This rod is the live contact of a 200 A elbow plug, and crews replace it when worn. Positions run along its axis from the cable's axis. It fastens in the cable lug: a copper tab from x = -6 to 6, tapped 3/8-16 UNC, with a clear pocket 10 mm across behind it to x = -12.5.

The bushing's fingers take a 12.7 mm round and grip it from x = 122 to 129. Beyond x = 130 an insulating follower, 12.4 mm across, is moulded on, stiffened by a 6 mm glass-fibre pin that starts at x = 124. The housing's mouth is at x = 134, and the crew's cranked wire wrench reaches in to a 4 mm hole; it gives up to 14 N m, which can clamp with 11 kN. The rod carries 200 A, and 10 kA for 10 cycles. 150,000 are needed a year.

The rod must conduct and also stand the wrench, so it is chromium-copper with a yield of about 380 MPa, turned from bar and tinned.

A shoulder seats on the tab at x = 6. Behind it a 7.4 mm relief lets the thread run out; at 11 kN its 43 mm² sees 256 MPa, about 310 with torsion. A plain pilot, 7.5 mm across and 6 long, enters the lug first and squares the rod before the thread bites.

The cross hole is at x = 118. Its countersunk edge ends at 120.4, clear of the fingers. It leaves about 76 mm², or 2.6 A/mm².

The full 12.7 mm runs to x = 129, then a 1 mm round. A 9.5 mm spigot beyond it is bored 6 mm for the pin, so the crimp falls there and the contact length stays round. The spigot's groove, 2.5 mm wide, locks the follower.

CAD program (OpenSCAD, mm):

```openscad
// Probe rod.

$fn = 96;

CUFF_X = 118;
TAB_T = 12;
PROBE_R = 6.35;
ROD_END = CUFF_X + 12;  // the fingers grip up to 11 behind the bushing's shoulder
ROD_ROUND = 1;
WRENCH_X = CUFF_X;  // for the kit's cranked wire wrench
WRENCH_D = 4;
WRENCH_SINK = 4.8;
THREAD_D = 9.525;
PILOT_R = 3.75;  // the pilot squares the probe before its thread bites
PILOT_L = 6;
PILOT_ROUND = 1;
RELIEF_R = 3.7;
RELIEF_W = 2.5;
SPIGOT_R = 4.75;  // crimped on the pin; the follower covers it and locks in its groove
SPIGOT_END = ROD_END + 10;
LOCK_R = 4;
PIN_D = 6;
PIN_DEPTH = 16;
PIN_X = SPIGOT_END - PIN_DEPTH;
SEAT_X = TAB_T / 2;  // the rod's shoulder clamps here
CHAMFER = 0.5;  // edge break
DRILL_POINT = 0.3;  // height of a 118 degree point for each mm of drill
eps = 0.01;

// Quarter arc about (x, z), clockwise from the angle start
function arc(x, z, radius, start) =
    let (steps = $fn / 4)
    [for (i = [0 : steps])
        let (a = start - 90 * i / steps)
        [x + radius * cos(a), z + radius * sin(a)]];

// A half section of (x, z) corners, spun about X
module turned(corners) {
    rotate([0, 90, 0])
        rotate_extrude()
            polygon([for (c = corners) [c[1], c[0]]]);
}

// Countersunk cross hole, open at both sides of the rod
module wrench_hole() {
    sink = (WRENCH_SINK - WRENCH_D) / 2;
    translate([WRENCH_X, 0, 0]) {
        cylinder(d = WRENCH_D, h = 2 * PROBE_R + 2, center = true);
        for (turn = [0, 180])
            rotate([turn, 0, 0])
                translate([0, 0, PROBE_R - sink - eps])
                    cylinder(r1 = WRENCH_D / 2 - eps, r2 = WRENCH_SINK / 2 + eps, h = sink + 2 * eps);
    }
}

module probe_rod() {
    nose = -SEAT_X - PILOT_L;
    r = THREAD_D / 2;
    difference() {
        // Pilot, thread, relief, contact length, grooved spigot and the pin's hole
        turned(concat(
            [[nose, 0]],
            arc(nose + PILOT_ROUND, PILOT_R - PILOT_ROUND, PILOT_ROUND, 180),
            [[-SEAT_X, PILOT_R],
             [-SEAT_X + r - PILOT_R, r],
             [SEAT_X - RELIEF_W, r],
             [SEAT_X - RELIEF_W, RELIEF_R],
             [SEAT_X, RELIEF_R],
             [SEAT_X, PROBE_R]],
            arc(ROD_END - ROD_ROUND, PROBE_R - ROD_ROUND, ROD_ROUND, 90),
            [[ROD_END, LOCK_R],
             [ROD_END + RELIEF_W, LOCK_R],
             [ROD_END + RELIEF_W, SPIGOT_R]],
            arc(SPIGOT_END - ROD_ROUND, SPIGOT_R - ROD_ROUND, ROD_ROUND, 90),
            [[SPIGOT_END, PIN_D / 2 + CHAMFER],
             [SPIGOT_END - CHAMFER, PIN_D / 2],
             [PIN_X, PIN_D / 2],
             [PIN_X - DRILL_POINT * PIN_D, 0]]
        ));
        wrench_hole();
    }
}

probe_rod();
```
